Warm exhaust air leaves our instrument through a grille in its flat rear panel. Seal the end of the air duct against that panel, so that hot air does not leak back inside and drips do not reach the mains inlet below.

Heights are from the bench, widths from the centre plane. The duct ends 2 mm in front of the panel, but above a height of 147 mm its side walls end 5 mm in front of it. Its side walls are 2 mm sheet with outer faces at ±78 mm, and its floor is 2 mm sheet between heights 91 and 93 mm. A steel flange closes the top between ±72 mm; it bends upward from 151 mm and touches the panel from 155 mm. The grille slots reach ±72.3 mm and lie between heights 98 and 146 mm; keep them open.

The panel is taken off for service. One per instrument, 1,500 a year.

The gap is 2 mm and the sheet ends will not be perfectly level, so I use a soft closed-cell silicone sponge 3 mm thick. It is squeezed by a third.

The flange closes the top between ±72 mm, so the gasket is a U in one piece, cut flat with a steel-rule die. Its legs run from ±73 to ±78 mm. That covers the 2 mm side walls and stays 0.7 mm clear of the slots. The lower bar runs from 88 to 95 mm, which gives the duct floor 3 mm of cover below and 2 mm above, and ends 3 mm under the slots. The legs stop at 155 mm, where the steel flange meets the panel, and stand outside the flange, so that the sponge does not hold the panel off it.

A single layer does not close the top corners. Above 147 mm the side walls end 5 mm in front of the panel, 2 mm out of reach of the 3 mm sponge, and beside the flange that leaves a hole of about 5 × 6 mm at each corner, which lets hot air back inside. So from 147 mm up each leg widens inward to the flange's edge at 72 mm, 1 mm above the slots, and a second layer cut from the same sheet, 6 × 8 mm, is glued onto it. The sheet ends squeeze the two layers from 6 to 5 mm.

It is glued to the panel and comes away with it in service.

The part in FreeCAD (millimetres):

```python
"""Duct gasket. On the rear panel, against the end of the duct, to keep hot air from coming back and drips off the inlet.
Drawn flat: X is the width from the centre plane, Y the height from the bench, and Z runs forward from the panel"""

import FreeCAD as App
import Part
from FreeCAD import Vector

SHEET = 2
BAY_X = 76
DUCT_Z = 93
SIDE_X = BAY_X + SHEET
BLOCK_TOP = 170.5
BLOCK_H = 13
BLOCK_Z = BLOCK_TOP - BLOCK_H
PELTIER_H = 4
PAD_H = 2.5
PAD_Z = BLOCK_Z - PELTIER_H
SINK_TOP = PAD_Z - PAD_H
GASKET_T = 3
FLANGE_X = 72  # edge of the steel flange that closes the top
CORNER_Z, CORNER_H = SINK_TOP - 4, 8  # from where the side walls step back to where the flange meets the panel

half = [(SIDE_X, DUCT_Z - 5), (SIDE_X, CORNER_Z + CORNER_H), (FLANGE_X, CORNER_Z + CORNER_H), (FLANGE_X, CORNER_Z), (SIDE_X - 5, CORNER_Z), (SIDE_X - 5, DUCT_Z + 2)]
points = [Vector(x, z, 0) for x, z in half + [(-x, z) for x, z in half[::-1]]]
profile = Part.Face(Part.makePolygon(points + points[:1]))

result = profile.extrude(Vector(0, 0, GASKET_T))
for x in (FLANGE_X, -SIDE_X):  # a second layer at each top corner reaches the side walls where they step back
    result = result.fuse(Part.makeBox(SIDE_X - FLANGE_X, CORNER_H, GASKET_T, Vector(x, CORNER_Z, GASKET_T)))
result = result.removeSplitter()
Part.show(result)
```
